Design the top half of a mains-powered control box; V-0 is required. Datum: bench plane under the box's centre, y to the rear, mm.
- Base: meets you at z 41 on a 124 × 330 outline, with a lip 121.3 × 327.3 outside, 1.5 high.
- Case screws, 2.9 thread-forming, rise 10.5 above posts at x ±43: y −128, top z 40; y 145, top z 103.
- Panel plane: from y −165, z 46, rising 13° rearwards.
- Keypad: 106 × 88 × 1.4, bonded flush, centred 270 up the slope. From its centre: display 52 × 17 at (−20, 24), plug opening 19 × 11 at (38, −34).
- Control board: 9.5 below the panel plane, 2.9 screws at (±44, −17), (−44, 8), (44, 31).
- Probe socket: 12 diameter, left wall, y 116, z 82, with M2 screws 21 apart.

Warm air leaves at the rear. Small parts are laid in front of the keypad. 2,000 a year.

At 2,000 a year a shell with this many seats is injection moulded, in flame-retardant ABS with 2.5 mm walls. The side walls lean 4° for release. The panel is tilted 13° to the pull, so the walls of the keypad recess and of the 93 × 126 mm tray lean 17° from the panel's normal; the steepest still has 4° of draft.

A step 1.7 mm deep takes the base's lip with 0.2 mm of play all round. Four 6 mm bosses hang down to the posts, with pilots 11.5 mm deep for screws that reach 10.5 mm.

The control board's bosses rise along the pull, but their screws stand square to the panel. Their 2.3 mm pilots are therefore drilled after moulding, right through, and the bonded keypad covers them. The display and plug openings are cut along the pull. Slides form the probe socket's holes and the nine 2.5 mm rear slots, which are too narrow for a finger.

CAD program (build123d, mm):

```python
"""Upper shell."""

from functools import cache
from math import radians, tan
from build123d import *

UP = (Align.CENTER, Align.CENTER, Align.MIN)
BOX_W, BOX_L, WALL, EDGE_R = 124, 330, 2.5, 3.5
SEAM = 41
FRONT_H = 46
SLOPE = 13
SHELL_DRAFT = 4
RECESS_DRAFT = 17
LIP_H, LIP_PLAY = 1.5, 0.2
TRAY, TRAY_Y, TRAY_DEPTH = (93, 126), -156, 10
PILOT = 2.3
BOSS_D = 6
CASE_POSTS = [(x, y, z) for y, z in ((-128, 40), (145, 103)) for x in (-43, 43)]
VENT_W, VENT_Z = 2.5, 95
JACK_Y = 116
JACK_Z = 82
JACK_D = 12
JACK_SCREWS = (-10.5, 10.5)
KEYPAD, KEYPAD_Y, KEYPAD_R = (106, 88), 270, 3
CIRCUIT_T = 0.8
FILM_T = 0.3
KEYPAD_T = CIRCUIT_T + 2 * FILM_T
WINDOW_Y = 24
WINDOW_H = 17
KEY_PLUG = (38, -34)
CONTROL_DROP = 9.5
CONTROL_BOSS_H = 7.9
CONTROL_SCREWS = [(-44, -17), (44, -17), (-44, 8), (44, 31)]


def slant(height, angle):
    return height * tan(radians(angle))


PANEL = Plane(Location((0, -BOX_L / 2, FRONT_H), (SLOPE, 0, 0)) * Pos(0, KEYPAD_Y))
JACK = Plane(Location((slant(JACK_Z - SEAM, SHELL_DRAFT) - BOX_W / 2, JACK_Y, JACK_Z), (0, SHELL_DRAFT - 90, 90 - SLOPE)))


@cache
def shell_body(inset=0):
    with BuildPart() as body:
        with BuildSketch(Plane.XY.offset(SEAM)):
            Rectangle(BOX_W - 2 * inset, BOX_L - 2 * inset)
        extrude(amount=100, taper=SHELL_DRAFT)
        split(bisect_by=PANEL.offset(-inset), keep=Keep.BOTTOM)
        fillet(body.edges().filter_by_position(Axis.Z, SEAM + 0.5, 200), EDGE_R - inset)
        inward = Plane(PANEL.offset(-inset).location * Rot(0, 180, 0))
        with BuildSketch(inward):
            with Locations((0, TRAY_Y)):
                RectangleRounded(TRAY[0] + 1.5 * inset, TRAY[1] + 1.5 * inset, 3.5 + 0.75 * inset)
        extrude(amount=TRAY_DEPTH, taper=RECESS_DRAFT, mode=Mode.SUBTRACT)
        with BuildSketch(inward):
            RectangleRounded(KEYPAD[0] + 1.4 + inset / 4, KEYPAD[1] + 1.4 + 2 * inset, KEYPAD_R + 0.7)
        extrude(amount=KEYPAD_T, taper=RECESS_DRAFT, mode=Mode.SUBTRACT)
    return body.part


def jack_holes():
    with BuildPart() as holes:
        with BuildSketch(JACK.offset(-WALL / 2)) as outline:
            Circle(JACK_D / 2 + 0.3)
            with Locations(*[(x, 0) for x in JACK_SCREWS]):
                Circle(1.25)
        for reach in (60, -WALL):
            extrude(outline.sketch, reach, dir=(-1, 0, 0))
    return holes.part


def rear_vents():
    with BuildPart() as vents:
        with BuildSketch(Plane.XZ.offset(10 - BOX_L / 2)):
            with Locations((0, VENT_Z)), GridLocations(7, 0, 9, 1):
                SlotOverall(24, VENT_W, rotation=90)
        extrude(amount=-60)
    return vents.part


drilled = True

with BuildPart() as shell:
    add(shell_body())
    add(shell_body(WALL), mode=Mode.SUBTRACT)
    with BuildSketch(Plane.XY.offset(SEAM)):  # step for the lip
        RectangleRounded(BOX_W - WALL + LIP_PLAY, BOX_L - WALL + LIP_PLAY, EDGE_R - (WALL - LIP_PLAY) / 2)
    extrude(amount=LIP_H + LIP_PLAY, mode=Mode.SUBTRACT)
    with Locations(*CASE_POSTS):
        Cone(BOSS_D / 2, BOSS_D / 2 + 0.25, 13, align=UP)
        Cone(PILOT / 2 + 0.06, PILOT / 2 - 0.06, 11.5, align=UP, mode=Mode.SUBTRACT)
    for x, y in CONTROL_SCREWS:
        seat = PANEL.location * Pos(x, y, -CONTROL_DROP)
        for rise in (0, CONTROL_BOSS_H):
            with BuildSketch(Pos(0, 0, rise) * seat * Pos(0, -0.5)):
                Circle(BOSS_D / 2 + slant(rise, 1.5))
        loft()
        if drilled:
            with Locations(seat):  # right through; the keypad seals them
                Cylinder(PILOT / 2, CONTROL_DROP, align=UP, mode=Mode.SUBTRACT)
    with BuildSketch(PANEL):  # openings for the display and the keypad's plug
        with Locations((-20, WINDOW_Y)):
            RectangleRounded(55, WINDOW_H + 1, 1.5)
        with Locations(KEY_PLUG):
            RectangleRounded(19, 11, 1.5)
    extrude(amount=KEYPAD_T + WALL + 1, dir=(0, 0, -1), mode=Mode.SUBTRACT)
    add([jack_holes(), rear_vents()], mode=Mode.SUBTRACT)

result = shell.part
```
